The thumb base of a robotic hand holds a servo that slides in through an open side. Please close that side. The datum is the lower end of the opening, on its face, 13.3 mm behind the opening's foremost point.

The opening is an oval 27.8 mm thick, cut off at 40.8 mm high. The servo case is 23.5 x 8 x 16.8 mm. Its shaft lies 8.5 mm inside the face and 24.8 mm up, and the case leans 12°, its upper end farther in. The shaft points to the front; it leaves the case 5 mm in front of the datum and 4.75 mm from the case's upper end. A line drum of 6.8 mm radius turns on the shaft and needs a closed wall round it; its line is 0.7 mm thick. The line pulls the servo away from the opening, so you carry no drive load. Two 1.7 mm holes in the face take thread-forming M2 screws: one 36.3 mm up and 3.5 mm to the back of the datum, the other 9.8 mm up and 7.6 mm to the front.

The servo's three-core lead, 2.1 mm wide, passes outside and must be tied down. The base swings about an axis 3.2 mm inside the face, and a fixed wall stands 14.8 mm from that axis at mid-height. The servo may reach 72 °C. Five a year.

Heat from the servo rules out PLA, so this is ABS, printed solid on its outer face.

The cover is a plate 2.8 mm thick with a bevelled edge. It stays within 14.6 mm of the swing axis and so clears the fixed wall there. On its inner side a spigot fills the mouth of the pocket and stops 0.05 mm short of the servo's case. The servo cannot drift out. A print does not hold 0.05 mm, so try the cover dry and file the spigot's end at the case, not its tips beside the drum, until the plate seats without pressing on the case.

A hollow of 7.1 mm radius in the spigot completes the wall round the drum. The 0.3 mm gap is less than half the line's thickness, so slack line stays in the groove there. A spigot that begins 4.05 mm from the shaft, as this one does at the case, is not enough beside the drum. Up to there the pocket's sides run straight, 14.2 mm apart: in both corners the gap grows to 1.4 mm, and slack line can slip past the rim. So beside the drum the spigot reaches in to 2.5 mm from the shaft. It is 14 mm wide there, since at 13.6 mm its tips would be only 0.15 mm thick. The corners have room for a line of 0.64 mm, so the 0.7 mm line stays out, but by less than a print surely holds. Run the drum to and fro with the line slack before the hand is used; if the line catches, the cover must be made again. The spigot's tips are 0.35 mm thick, one track of the nozzle. They have 0.1 mm of play on each side: if they bind, file the pocket's sides, but to no more than 14.2 mm apart, or the corners let the line in.

Two M2 screws hold the plate, with their heads sunk below its surface. Two 1.2 mm holes, 3.8 mm apart, take a lashing over the lead. A groove on the inner side, 1 mm deep and 1.6 mm wide, takes the plain line between them. The lashing is an offcut of the 0.7 mm line, whose knot is about 2 mm thick and in that groove would hold the plate off its seat. So thread the lashing before the cover goes on, with the plain line in the groove, and tie it outside, over the lead. There the knot reaches about 12.2 mm from the swing axis and clears the fixed wall.

The part in CadQuery (millimetres):

```python
"""Base cap. Shuts the servo into the thumb base and closes the wall round its spool; it carries no torque.
The brief's datum lies at x 16.8, y 0, z 21.2; x runs into the base, z up, and the front is toward -y."""

import math
import cadquery as cq

PLAY = 0.3  # between printed faces that pass each other
POCKET_PLAY = 0.2
M2_CLEAR = 2.2
M2_ENGAGED = 4
M2_SINK = 3.9
WASHER_H = 0.3
SHORT = 5
NOTCH_HIGH = 62.5
SERVO_L, SERVO_W, SERVO_H, SERVO_OFFSET = 23.5, 8, 16.8, 7  # 8 mm wing servo
SERVO_NEAR, SERVO_FAR = SERVO_L / 2 - SERVO_OFFSET, -SERVO_L / 2 - SERVO_OFFSET
SPOOL_RIM = 6.8
SPOOL_HIGH = 3.8
GUARD_R = SPOOL_RIM + PLAY
GUARD_HALF, GUARD_REACH = 7, 2.5  # the spigot beside the spool: half its width, and how near the shaft it begins, so that a slack line finds no corner
GEAR_Z = 16.2
GEAR_W = 3
SPACER_T = 2  # thickness of a spacer under the thumb base
SWING_END_PLAY = 0.4
WASHER_SUNK = 0.2
THUMB_X = 43.5
BASE_LOW, BASE_HIGH, BASE_FACE, CAP_FACE = GEAR_Z + GEAR_W + SPACER_T, NOTCH_HIGH - SWING_END_PLAY - WASHER_H + WASHER_SUNK, 16.8, 14
BASE_ROW = (42, 21, 23.1, 13.3, 14.5, 1)  # z, up, down, front, back, fullness
CAP_ROWS = [(CAP_FACE, 2), (BASE_FACE - 0.8, 0.5), (BASE_FACE, 0.5)]  # x, inset
THUMB_SERVO_AT, THUMB_SERVO_TILT = (25.3, -5, 46), 12
CAP_SCREWS = [(3.5, 57.5), (-7.6, 31)]  # y, z
LASHING, LASHING_SPAN, LASHING_HOLE = (-7.5, 36.5), 3.8, 1.2  # y and z where the servo's lead is lashed to the base cap


def polar(r, angle):
    return r * math.cos(math.radians(angle)), r * math.sin(math.radians(angle))


TILT_COS, TILT_SIN = polar(1, THUMB_SERVO_TILT)
THUMB_SERVO = cq.Plane(origin=THUMB_SERVO_AT, xDir=(TILT_SIN, 0, TILT_COS), normal=(0, -1, 0))


def block(xs, ys, zs, plane="XY"):
    return (
        cq.Workplane(plane)
        .workplane(offset=zs[0])
        .moveTo(sum(xs) / 2, sum(ys) / 2)
        .rect(xs[1] - xs[0], ys[1] - ys[0])
        .extrude(zs[1] - zs[0])
    )


def base_section(x, z, up, down, front, back, fullness):
    """An oval across the base, fuller where the servo's corners lie."""
    extra = {(True, True): 0.3, (False, True): 0.4, (False, False): 0, (True, False): 1.4}
    points = []
    for k in range(24):
        c, s = polar(1, 15 * k)
        power = 2 + fullness * extra[c > 0, s > 0]
        r = (abs(c) ** power + abs(s) ** power) ** (-1 / power)
        points.append(cq.Vector(x, r * c * (back if c > 0 else front), z + r * s * (up if s > 0 else down)))
    edges = []
    for half in (points[6:19], points[18:] + points[:7]):
        ends = [cq.Vector(0, half[1].y - half[0].y, 0), cq.Vector(0, half[-1].y - half[-2].y, 0)]
        edges.append(cq.Edge.makeSpline(half, tangents=ends, parameters=list(range(13)), scale=False))
    return cq.Wire.assembleEdges(edges)


CAP_SEAT = BASE_FACE + M2_ENGAGED - SHORT

# a spigot that fills the pockets' mouths and keeps the servo home
spigot = (
    block((SERVO_FAR, SERVO_NEAR), (SERVO_W / 2 + 0.05, 16), (-SERVO_H, 0), THUMB_SERVO)
    .union(block((-GUARD_HALF, GUARD_HALF), (GUARD_REACH, 16), (POCKET_PLAY, SPOOL_HIGH), THUMB_SERVO))
    .union(block((-GUARD_HALF, SERVO_NEAR), (SERVO_W / 2 + 0.05, 16), (0, POCKET_PLAY), THUMB_SERVO))
    .cut(cq.Workplane(THUMB_SERVO).circle(GUARD_R).extrude(SPOOL_HIGH))
    .intersect(block((BASE_FACE, THUMB_X), (-20, 20), (BASE_LOW, BASE_HIGH)))
)

z, *radii, fullness = BASE_ROW
sections = [base_section(x, z, *(r - inset for r in radii), fullness) for x, inset in CAP_ROWS]
cap = cq.Workplane(obj=cq.Solid.makeLoft(sections, True))

lashing_y, lashing_z = LASHING
result = (
    spigot.union(cap)
    .intersect(block((0, THUMB_X), (-20, 20), (BASE_LOW, BASE_HIGH - 1)))
    .copyWorkplane(cq.Workplane("YZ", origin=(BASE_FACE, 0, 0)))
    .pushPoints([(lashing_y, lashing_z + s * LASHING_SPAN / 2) for s in (-1, 1)])
    .circle(LASHING_HOLE / 2)
    .cutBlind(-5)
    .pushPoints([LASHING])
    .rect(1.6, LASHING_SPAN + 1.6)
    .cutBlind(-1)  # for the plain line; its knot is tied outside, over the lead
    .pushPoints(CAP_SCREWS)
    .circle((M2_CLEAR + 0.2) / 2)
    .cutBlind(-5)
    .copyWorkplane(cq.Workplane("YZ", origin=(CAP_SEAT, 0, 0)))
    .pushPoints(CAP_SCREWS)
    .circle(M2_SINK / 2)
    .cutBlind(-5)
)
```
